At the elbow of a palletizing robot the forearm's fork turns on two journals, and this is the far one, carrying about 26 kN through a tapered roller bearing of 90 mm bore. Measured inward from the fork's outer face, it fits a 120 mm bore 48 mm deep with twelve M10 threads on a 170 mm circle, runs in a 110 mm seal at 57 to 69 mm, backs a 1 mm shim and then the bearing at 71 to 110, runs in a 90 mm seal at 118 to 130, and at 131 meets a spacer tube of 88.9 mm outside and 57.15 inside, which it must centre. An M24 tie rod at 220 kN passes through it to a nut 36 mm across flats and 21.5 high on a 44 × 4 mm washer, which a 66 mm press-in cap must cover; 120 are needed a year, for dusty halls.

Everything on this piece shares one axis, so I turn it from quenched and tempered 42CrMo4 bar and grind the seats of bearing and seals. Tempering alone leaves about 30 HRC, too soft under lip seals in dusty halls: I have both seal tracks induction-hardened to at least 55 HRC before they are ground, deep enough that 1 mm of hard skin is left.

The steps follow the neighbours inward: a 196 × 14 mm flange, a 119.96 mm pilot, 110 mm for the outer seal, then 90.012 mm, a light press fit, for the bearing and the inner seal. The step from 110 to 90 lies at 70 mm and takes the shim. The radius that a tool or wheel leaves in its inner corner would hold the shim off its face, so the 90 mm seat has a relief groove beside the step, 2.5 mm wide and 0.3 mm deep, with a corner radius of 0.3 mm at most, since the shim's square edge would ride on a larger one. The groove is wider than the 1 mm shim, which could drop into it, so the fitter sticks the shim centred on its face with grease until the bearing clamps it. An 8 mm spigot of 56.8 mm enters the spacer tube and centres it. Its foot has the same groove, or the radius left there would hold the tube's square edge off the face that takes the tie rod's pull.

Bending is slight: 26 kN on the 42 mm from bearing to fork makes 1.1 kN m, under 10 MPa in the 110 mm section. The tie rod asks more. Its washer presses on the floor of a 66 mm counterbore with 220 kN over about 965 mm² outside the bore's chamfer, or 228 MPa, which this steel bears. The counterbore is 28 mm deep, so washer and nut end 2.5 mm below the flange's face. The same bore takes the cap.

The model, in FreeCAD:

```python
"""Far journal. z runs outward from the fork's outer face, so what lies inward is negative; constants that end in _Y or _IN count from the arm's middle."""

import math
import FreeCAD as App
import Part
from FreeCAD import Vector

LEAD = 0.8  # lead-in chamfer of seats and shaft ends
SLIP = 0.04
RING_FIT = 0.012
RELIEF = (2.5, 0.3)  # groove at the foot of a seat: wide, deep; its corner radius, not drawn, is 0.3 at most
CLEAR = {3: 3.4, 4: 4.5, 5: 5.5, 6: 6.6, 8: 9, 10: 11, 12: 13.5, 16: 17.5, 20: 22, 24: 25}
Z = Vector(0, 0, 1)


def polar(radius, angle):
    return radius * math.cos(math.radians(angle)), radius * math.sin(math.radians(angle))


def circle(count, diameter, start=0):
    return [polar(diameter / 2, start + 360 * k / count) for k in range(count)]


TIP_Y = 143
FORK_IN = 152
BOSS_Y = 200
ELBOW_BEARING, JOURNAL_D, JOURNAL_FLANGE, JOURNAL_T, JOURNAL_SCREWS = (90, 140, 39), 120, 196, 14, circle(12, 170, 15)
ELBOW_SEAL = (110, 140, 12)  # both seals' tracks are induction-hardened to at least 55 HRC, then ground
TIP_IN = 70
ELBOW_BEARING_Y = TIP_Y - ELBOW_SEAL[2] - 2
TIE_NUT_Z = -14
ELBOW_SHIM = 1
SPACER_Y = TIP_IN - 1
SPACER_SPIGOT = (56.8, 8)


def turned(outside, bore):
    """The half section of a turned piece from steps (diameter, from, to), with its edges chamfered."""
    points = [Vector(d / 2, 0, z) for d, *ends in outside for z in ends]
    points += [Vector(d / 2, 0, z) for d, *ends in reversed(bore) for z in reversed(ends)]
    corners = []
    for before, p, after in zip(points[-1:] + points, points, points[1:] + points[:1]):
        a, b = p - before, after - p
        size = min(LEAD, a.Length / 3, b.Length / 3)
        if a.cross(b).y < 0 and size > 0.25:  # an outer corner
            corners += [p - a.normalize() * size, p + b.normalize() * size]
        else:
            corners.append(p)
    return Part.Face(Part.makePolygon(corners + corners[:1]))


def relieved(d, z0, z1):
    """The steps of a seat with a relief groove at its foot, z1."""
    wide, deep = RELIEF
    return [(d, z0, z1 - wide), (d - 2 * deep, z1 - wide, z1)]


def journal_steps():
    shoulder = ELBOW_BEARING_Y + ELBOW_SHIM - BOSS_Y
    return [*relieved(SPACER_SPIGOT[0], SPACER_Y - SPACER_SPIGOT[1] - BOSS_Y, SPACER_Y - BOSS_Y), *relieved(ELBOW_BEARING[0] + RING_FIT, SPACER_Y - BOSS_Y, shoulder),
            (ELBOW_SEAL[0], shoulder, FORK_IN - BOSS_Y), (JOURNAL_D - SLIP, FORK_IN - BOSS_Y, 0), (JOURNAL_FLANGE, 0, JOURNAL_T)]


steps = journal_steps()
section = turned(steps, [(CLEAR[24], steps[0][1], TIE_NUT_Z), (66, TIE_NUT_Z, JOURNAL_T)])
part = section.revolve(Vector(0, 0, 0), Z, 360)
part = part.cut([Part.makeCylinder(CLEAR[10] / 2, JOURNAL_T, Vector(x, y, 0)) for x, y in JOURNAL_SCREWS])

result = part
Part.show(result)
```
